Body of a vacuum gripper, 500 a year. Datum: back face centre, z toward the load.

- Front: 172 x 222 valve plate, R6; 8 x 10 valves at 20 pitch; M5 threads at (±80, ±105); 1.5 mm felt and a 2 mm O-ring between.
- Back: 80 mm wide beam along x, M6 screws at (±69.5, ±20), sealed heads 13.6 across.
- Two ejectors enter from the lower edge at x = ±52.5, ringed for an 18 bore, reaching 129 deep. They draw from the plate side at 58, 86 and 114 deep; flaps 11 wide cover the first two.
- Retainers: 19.8 x 40, flange 43 x 22 x 4 centred 1.5 toward +x, M4 screws at -14 and +17.
- Ports in the back: drive G1/8 (±52.5, 93), release G1/8 (±74, -75), exhaust G1/2 (±52.5, -94.5), gauge G1/8.

Supply 0.6 MPa, rated 1.0. Pull 250 N. Keep weight and evacuated volume low.

Supply air, exhaust and vacuum run side by side here, so I want sound metal between them: 6061-T6 plate, milled, bored and anodised black.

The thickness is a sum. Behind each 18 mm bore 11.5 mm is left for the port threads, in front a 2.2 mm wall, then 4.3 mm of grooves and felt seat: 36 mm. The thinnest wall against supply air is 1.4 mm, beside the upper beam screws. At 1.0 MPa it sees about 1.0 x 9 / 1.4 = 6.4 MPa.

The chamber is kept shallow, since each pick empties it. Grooves 10 wide and 3 deep run behind the valve rows, and the posts between them carry the felt. To save weight I cut an 81 x 70 x 28 well from the back instead, under the beam, worth 0.42 kg.

The bore's mouth is 20 mm, with a cone down to 18 so that O-rings enter uncut. Small ramps on the 7 mm suction ports help them past. Release air is throttled through 1.5 mm holes.

The part in CadQuery (millimetres):

```python
"""Housing."""

from math import radians, tan
import cadquery as cq

M4 = (4, 0.7, 3.3)
M5_HOLE = 5.5
G18 = (9.73, 0.907, 8.8)
G12 = (20.96, 1.814, 19)
WIDTH, HEIGHT, CORNER_R, HOUSING_T, EDGE = 172, 222, 6, 36, 0.5
SCREW_X, SCREW_Y, SCREW_SINK = 80, 105, (10, 5)
FEED_Y, RELEASE_X, RELEASE_Y, SPOT = 93, 74, -75, (17, 0.5)  # G1/8 ports and their spot faces
EJECTOR_X, EXHAUST_Y = 52.5, -94.5  # G1/2 exhaust ports; one takes the silencer, the other is open
GAUGE_AT = (-33, 67)
PORT_THREAD = 8
EXHAUST_THREAD = 16
RELEASE_DEPTH = 28
THROTTLE_D = 1.5
CHAMBER_X, CHAMBER_Y, CHAMBER_R = 78, 102, 12  # one vacuum chamber, emptied by both ejectors
FILTER_SEAT = 1.3
GROOVE_W, GROOVE_DEPTH = 10, 3  # a groove behind each row and column of valves; the posts between them carry the felt
WELL, WELL_R = (81, 70, 28), 9  # lightens the housing from the back, under the beam and outside the vacuum
SEAL_OUT = 3
SEAL_GROOVE = (2.7, 1.5)
MOUNT_X, MOUNT_HOLE, MOUNT_SINK_D, MOUNT_SEAT = 69.5, 6.6, 14.5, 24  # screws into the beam, tightened to 8 N m
BORE_Z, BORE_D, BORE_DRILL, BORE_L, MOUTH_D, MOUTH_L = 20.5, 18, 17.7, 131, 20, 41  # ejector bores from the lower edge
BORE_END, FEED_PLUG_THREAD = 133, 11  # here the drive air's drilling from the upper edge meets the bore
LEAD_IN = (19.6, 60)  # diameter and angle of the cone that takes the O-rings into the bore
SUCTION_D, RAMP_D, RAMP_OUT, RAMP_IN = 7, 6, 1.6, 0.5  # ramps 0.6 high on each suction port, for O-rings that stand out 0.3 as they pass
COLUMNS = 8
ROWS = 10
PITCH = 20
RETAINER_L = 40
FLANGE, FLANGE_R, FLANGE_PLAY, FLANGE_SCREWS, FLANGE_SCREW_L = (22, 43, 4), 6, 0.2, (-14, 17), 12
TAIL = (15.8, 8)
STAGE = 28
LAND_Z = [TAIL[1] + k * STAGE for k in range(3)]
SUCTION_Z = [z + 18 for z in LAND_Z]
SLOT_PITCH = 40
SIDES = (-1, 1)
SCREWS = [(i * SCREW_X, j * SCREW_Y) for i in SIDES for j in SIDES]
MOUNTS = [(i * MOUNT_X, j * SLOT_PITCH / 2) for i in SIDES for j in SIDES]
FEEDS = [(s * EJECTOR_X, FEED_Y) for s in SIDES]
RELEASES = [(s * RELEASE_X, RELEASE_Y) for s in SIDES]
EXHAUSTS = [(s * EJECTOR_X, EXHAUST_Y) for s in SIDES]
EJECTOR_Z = RETAINER_L - TAIL[1]
FLANGE_MID, FLANGE_TAPPED = sum(FLANGE_SCREWS) / 2, FLANGE_SCREW_L + 1.5
SUCTIONS = [(s * EJECTOR_X, EJECTOR_Z + z - HEIGHT / 2) for s in SIDES for z in SUCTION_Z]
GROOVE_Z = HOUSING_T - FILTER_SEAT - GROOVE_DEPTH
SEAL_LINE = (2 * (CHAMBER_X + SEAL_OUT), 2 * (CHAMBER_Y + SEAL_OUT), CHAMBER_R + SEAL_OUT)


def point(d, angle=118):
    """The length of a drill's point."""
    return d / 2 / tan(radians(angle / 2))


def drilled(places, d, depth, angle=118):
    """Drills the part at the places; depth is that of the full diameter."""
    room = (
        cq.Workplane("XZ")
        .polyline([(0, 0), (0, -depth - point(d, angle)), (d / 2, -depth), (d / 2, 0)])
        .close()
        .revolve(360, (0, 0, 0), (0, 1, 0))
        .val()
    )
    return places.cutEach(lambda loc: room.moved(loc), True)


def from_back(body, places):
    back = cq.Workplane(cq.Plane(origin=(0, 0, 0), xDir=(1, 0, 0), normal=(0, 0, -1)))
    return body.copyWorkplane(back).pushPoints([(x, -y) for x, y in places])


ports = FEEDS + RELEASES + [GAUGE_AT]
housing = (
    cq.Workplane("XY")
    .rect(WIDTH, HEIGHT)
    .extrude(HOUSING_T)
    .edges("|Z")
    .fillet(CORNER_R)
    .faces("|Z")
    .edges()
    .chamfer(EDGE)
)
well = cq.Workplane("XY").rect(*WELL[:2]).extrude(WELL[2]).edges("|Z").fillet(WELL_R)
housing = housing.cut(well)

top = cq.Workplane("XY", origin=(0, 0, HOUSING_T))
chamber = (
    cq.Workplane("XY", origin=(0, 0, HOUSING_T))
    .rect(2 * CHAMBER_X, 2 * CHAMBER_Y)
    .extrude(-FILTER_SEAT)
    .edges("|Z")
    .fillet(CHAMBER_R)
)
housing = housing.cut(chamber)

# grooves and posts
posts = (
    cq.Workplane("XY", origin=(0, 0, GROOVE_Z))
    .rarray(PITCH, PITCH, COLUMNS - 1, ROWS - 1)
    .rect(PITCH - GROOVE_W, PITCH - GROOVE_W)
    .extrude(HOUSING_T)
)
grooves = (
    cq.Workplane("XY", origin=(0, 0, GROOVE_Z))
    .rect((COLUMNS - 1) * PITCH + GROOVE_W, (ROWS - 1) * PITCH + GROOVE_W)
    .extrude(HOUSING_T)
    .edges("|Z")
    .fillet(GROOVE_W / 2)
    .cut(posts)
)
housing = housing.cut(grooves)

# seal groove
(w, h, r), g = SEAL_LINE, SEAL_GROOVE[0]
seal_inside = (
    cq.Workplane("XY", origin=(0, 0, HOUSING_T))
    .rect(w - g, h - g)
    .extrude(-SEAL_GROOVE[1])
    .edges("|Z")
    .fillet(r - g / 2)
)
seal_groove = (
    cq.Workplane("XY", origin=(0, 0, HOUSING_T))
    .rect(w + g, h + g)
    .extrude(-SEAL_GROOVE[1])
    .edges("|Z")
    .fillet(r + g / 2)
    .cut(seal_inside)
)
housing = housing.cut(seal_groove)

# seats for the retainers' flanges
seats = (
    cq.Workplane("XZ", origin=(0, -HEIGHT / 2, BORE_Z))
    .pushPoints([(s * EJECTOR_X + FLANGE_MID, 0) for s in SIDES])
    .rect(FLANGE[1] + 2 * FLANGE_PLAY, FLANGE[0] + 2 * FLANGE_PLAY)
    .extrude(-FLANGE[2])
    .edges("|Y")
    .fillet(FLANGE_R + FLANGE_PLAY)
)
housing = housing.cut(seats)

# ejector bores and flange screws, from the lower edge
lower = cq.Workplane("XZ", origin=(0, -HEIGHT / 2, BORE_Z))
bores = [(s * EJECTOR_X, 0) for s in SIDES]
flange_screws = [(s * EJECTOR_X + x, 0) for s in SIDES for x in FLANGE_SCREWS]
housing = drilled(housing.copyWorkplane(lower).pushPoints(bores), BORE_DRILL, BORE_END, 140)
housing = housing.copyWorkplane(lower).pushPoints(bores).cboreHole(BORE_D, MOUTH_D, MOUTH_L, BORE_L)
housing = drilled(housing.copyWorkplane(lower).pushPoints(bores), LEAD_IN[0], MOUTH_L, LEAD_IN[1])
housing = drilled(housing.copyWorkplane(lower).pushPoints(flange_screws), M4[2], FLANGE_TAPPED + 2, 140)
housing = housing.copyWorkplane(lower).pushPoints(flange_screws).hole(M4[0], FLANGE_TAPPED)

# drive air, from the upper edge
upper = cq.Workplane(cq.Plane(origin=(0, HEIGHT / 2, BORE_Z), xDir=(1, 0, 0), normal=(0, 1, 0)))
housing = (
    housing.copyWorkplane(upper)
    .pushPoints(bores)
    .cboreHole(G18[2], G18[0], FEED_PLUG_THREAD, HEIGHT - BORE_END)
)

# suction ports and their ramps
suctions = (
    cq.Workplane("XY", origin=(0, 0, BORE_Z))
    .pushPoints(SUCTIONS)
    .circle(SUCTION_D / 2)
    .extrude(HOUSING_T)
)
housing = housing.cut(suctions)
ramp = cq.Solid.makeCone(RAMP_D / 2, RAMP_D / 4, RAMP_D / 4)
housing = (
    housing.copyWorkplane(cq.Workplane("XY", origin=(0, 0, BORE_Z + BORE_D / 2 - RAMP_IN)))
    .pushPoints([(x, y + s * RAMP_OUT) for x, y in SUCTIONS for s in SIDES])
    .cutEach(lambda loc: ramp.moved(loc), True)
)

# ports and screws
housing = from_back(housing, ports).cboreHole(G18[0], SPOT[0], SPOT[1], SPOT[1] + PORT_THREAD)
housing = drilled(from_back(housing, FEEDS), G18[2], BORE_Z - point(G18[2], 140), 140)
housing = drilled(from_back(housing, RELEASES + [GAUGE_AT]), G18[2], RELEASE_DEPTH, 140)
housing = from_back(housing, RELEASES + [GAUGE_AT]).hole(THROTTLE_D)
housing = from_back(housing, EXHAUSTS).cboreHole(G12[2], G12[0], EXHAUST_THREAD, BORE_Z - EDGE)
housing = from_back(housing, SCREWS).cboreHole(M5_HOLE, *SCREW_SINK)
housing = (
    housing.copyWorkplane(top)
    .pushPoints(MOUNTS)
    .cboreHole(MOUNT_HOLE, MOUNT_SINK_D, HOUSING_T - MOUNT_SEAT)
)

result = housing
```
